Under the deck of a filling machine a ball screw lifts a carriage along two guide rods. This plate joins the rods' lower ends and carries the screw's bearing housing and servo, which hang beneath it.

Datum: the screw's axis, on the plate's underside.
- The housing is 60 mm square. A pilot, 50 mm in diameter and 4 mm long, points up.
- Four M5 screws pass down through plate and housing into the servo, at ±24.75 mm both ways.
- The rods are 16 mm in diameter and stand at y = ±42 mm. They come from above and are tapped M8 in their ends.
- The rods must stay parallel to the screw, or the carriage binds.
- The screw pushes or pulls up to 1,000 N.

It works in a dry, closed cabinet. Fifty are needed a year.

Position matters more here than strength. If the rods' places and the pilot's bore are cut in one clamping, they can't drift apart, so I mill the plate from 6061-T6 and bore all three in one set-up.

The plate is 66 × 112 × 12 mm. Each rod stands in a seat 16.02 mm across and 4 mm deep, which locates it, while an M8 screw through the remaining 8 mm pulls it down. The 50 mm bore goes right through: the housing's pilot fits it from below and the ball screw passes up through it.

The narrowest section lies across the bore, where 66 − 50 = 16 mm is left. Each rod takes 500 N, and the nearest housing screws are 17.25 mm away, which gives 8,625 N mm. With 16 × 12² / 6 = 384 mm³ the stress is 22 MPa, less than a tenth of the alloy's yield.

The part in build123d (millimetres):

```python
"""Motor plate."""

import math
from build123d import *

X, Y, Z = Vector(1, 0, 0), Vector(0, 1, 0), Vector(0, 0, 1)
CUT = Mode.SUBTRACT
UP = (Align.CENTER, Align.CENTER, Align.MIN)
CLEAR = {2.5: 2.9, 3: 3.4, 4: 4.5, 5: 5.5, 6: 6.6, 8: 9, 10: 11}  # ISO 273 clearance holes


def at(x, y, z, axis=Z, across=None):
    """A place whose own z runs along axis."""
    axis = Vector(axis).normalized()
    return Location(Plane((x, y, z), x_dir=across or (Y if abs(axis.X) > 0.9 else X - axis * axis.X), z_dir=axis))


def circle_of(d, n, z=0, start=0, axis=Z):
    """n places on a bolt circle."""
    turns = [math.radians(start + 360 * k / n) for k in range(n)]
    return [at(d / 2 * math.cos(t), d / 2 * math.sin(t), z, axis) for t in turns]


TIE_Y = 42
LIFT_SERVO_PCD = 70
MOTOR_PLATE_T = 12
TIE_SEAT = 4
TIE_FIT = 16.02
SUPPORT_PILOT = 50


def rod(d, z0, z1, mode=Mode.ADD):
    """A cylinder from z0 to z1 at each current place."""
    with Locations((0, 0, min(z0, z1))):
        Cylinder(d / 2, abs(z1 - z0), align=UP, mode=mode)


def holes(places, d, depth):
    """Holes that go in at each place, against its z."""
    with Locations(*places):
        rod(d, -depth, 0, CUT)


def spots(points, z=0, axis=Z):
    return [at(x, y, z, axis) for x, y in points]


def round_holes(points, d):
    with Locations(*points):
        Circle(d / 2, mode=CUT)


LIFT_SERVO_TAPS = circle_of(LIFT_SERVO_PCD, 4, start=45)

with BuildPart() as plate:
    with BuildSketch():
        RectangleRounded(66, 2 * TIE_Y + 28, 6)
        Circle(SUPPORT_PILOT / 2, mode=CUT)
        round_holes([(0, -TIE_Y), (0, TIE_Y)], CLEAR[8])
        round_holes(LIFT_SERVO_TAPS, CLEAR[5])
    extrude(amount=MOTOR_PLATE_T)
    holes(spots([(0, -TIE_Y), (0, TIE_Y)], MOTOR_PLATE_T), TIE_FIT, TIE_SEAT)

result = plate.part
```
